A small servo drives a belt, and this plate holds it and lets the belt be tensioned. It hangs under a carrier plate. Datum: the motor's axis and its mounting face, which is level with the carrier's underside.

- Motor: 40 square, pilot Ø30 × 2.5, four M3 on Ø46, screwed from above. It stands in a 41 mm wide slot of the carrier.
- Carrier: M4 threads 7 ahead and behind, 26 to each side. Their screws are reached from below.
- Adjustment: 2.5 mm forward and back.
- The motor's pulley, Ø26.2, begins 3 mm below the face. The belt's edge runs 4.85 mm below it.
- Two Ø11 bosses stand 22.7 ahead, 32 to each side.
- Belt pull on the shaft: 65 N.
- Needed: 600 a year.

Thickness is the first question, because the belt runs 4.85 mm under the motor's face. A 4 mm plate leaves 0.85 mm and still has room for M3 threads 4 mm long. In aluminium such short threads would wear sooner, so it is S235, laser-cut, tapped in a jig and zinc plated.

- **Bore:** Ø30.3. It takes the motor's pilot with 0.15 mm of play all round, and the pulley's end runs inside it with 2 mm to spare all round.
- **Slots:** four, 4.5 wide with 5 mm of travel, which gives the 2.5 mm each way.
- **Outline:** 40 × 62, as long as the motor, and at the sides 2.75 mm past the slots.
- **Front corners:** cut by 9. Square corners would run into the two bosses. Cut, they keep about 1.7 mm with the plate fully forward in its slots.

CAD program (FreeCAD, mm):

```python
"""J4 motor plate. Hangs under the carrier, so that the pulley's teeth lie next to the motor's flange, and its screws are reached from below.
The motor's axis is x = y = 0, and x points forward. The underside is z = 0, so the motor's mounting face lies at z = 4."""

import math
import FreeCAD as App
import Part
from FreeCAD import Vector

CLEAR = {3: 3.4, 4: 4.5, 5: 5.5, 6: 6.6, 8: 9}
PLATE = 4
PLATE_CORNER = 3
SLOT_TRAVEL = 5
J4_PLATE = dict(length=40, half=31, corner=9, screw_x=7, screw_y=26)  # hangs under the carrier, across its slot
MOTOR_100 = dict(pilot=30, pcd=46, screw=3)


def ring(pcd, count, start=0):
    """Places on a bolt circle."""
    return [(pcd / 2 * math.cos(a), pcd / 2 * math.sin(a)) for a in (math.radians(start + 360 * k / count) for k in range(count))]


def motor_holes(motor):
    return ring(motor["pcd"], 4, 45)


def upright_edges(shape):
    return [e for e in shape.Edges if e.BoundBox.ZLength > PLATE / 2]


def slot(x, y, travel, width):
    """A slot along x, through the plate."""
    r = width / 2
    x0, x1 = x - travel / 2, x + travel / 2
    a, b = Vector(x0, y - r, 0), Vector(x1, y - r, 0)
    c, d = Vector(x1, y + r, 0), Vector(x0, y + r, 0)
    wire = Part.Wire([
        Part.LineSegment(a, b).toShape(),
        Part.Arc(b, Vector(x1 + r, y, 0), c).toShape(),
        Part.LineSegment(c, d).toShape(),
        Part.Arc(d, Vector(x0 - r, y, 0), a).toShape(),
    ])
    return Part.Face(wire).extrude(Vector(0, 0, PLATE))


def slotted_plate(x0, x1, screws_x, half, screws_y, nose=0):
    """Slides along its four screws to tension a belt; nose: what is cut off its front corners."""
    plate = Part.makeBox(x1 - x0, 2 * half, PLATE, Vector(x0, -half, 0))
    if nose:
        front = [e for e in upright_edges(plate) if abs(e.CenterOfMass.x - x1) < 0.01]
        plate = plate.makeChamfer(nose, front)
    plate = plate.makeFillet(PLATE_CORNER, upright_edges(plate))
    return plate.cut([slot(x, y, SLOT_TRAVEL, CLEAR[4]) for x in screws_x for y in (-screws_y, screws_y)])


def servo_plate(plate):
    """Takes a servo with a 40 flange and a 30 pilot."""
    holes = [Part.makeCylinder(MOTOR_100["pilot"] / 2 + 0.15, PLATE)]
    for x, y in motor_holes(MOTOR_100):
        holes.append(Part.makeCylinder(MOTOR_100["screw"] / 2, PLATE, Vector(x, y, 0)))
    return plate.cut(holes)


p = J4_PLATE

result = servo_plate(slotted_plate(-p["length"] / 2, p["length"] / 2, (-p["screw_x"], p["screw_x"]), p["half"], p["screw_y"], p["corner"]))
Part.show(result)
```
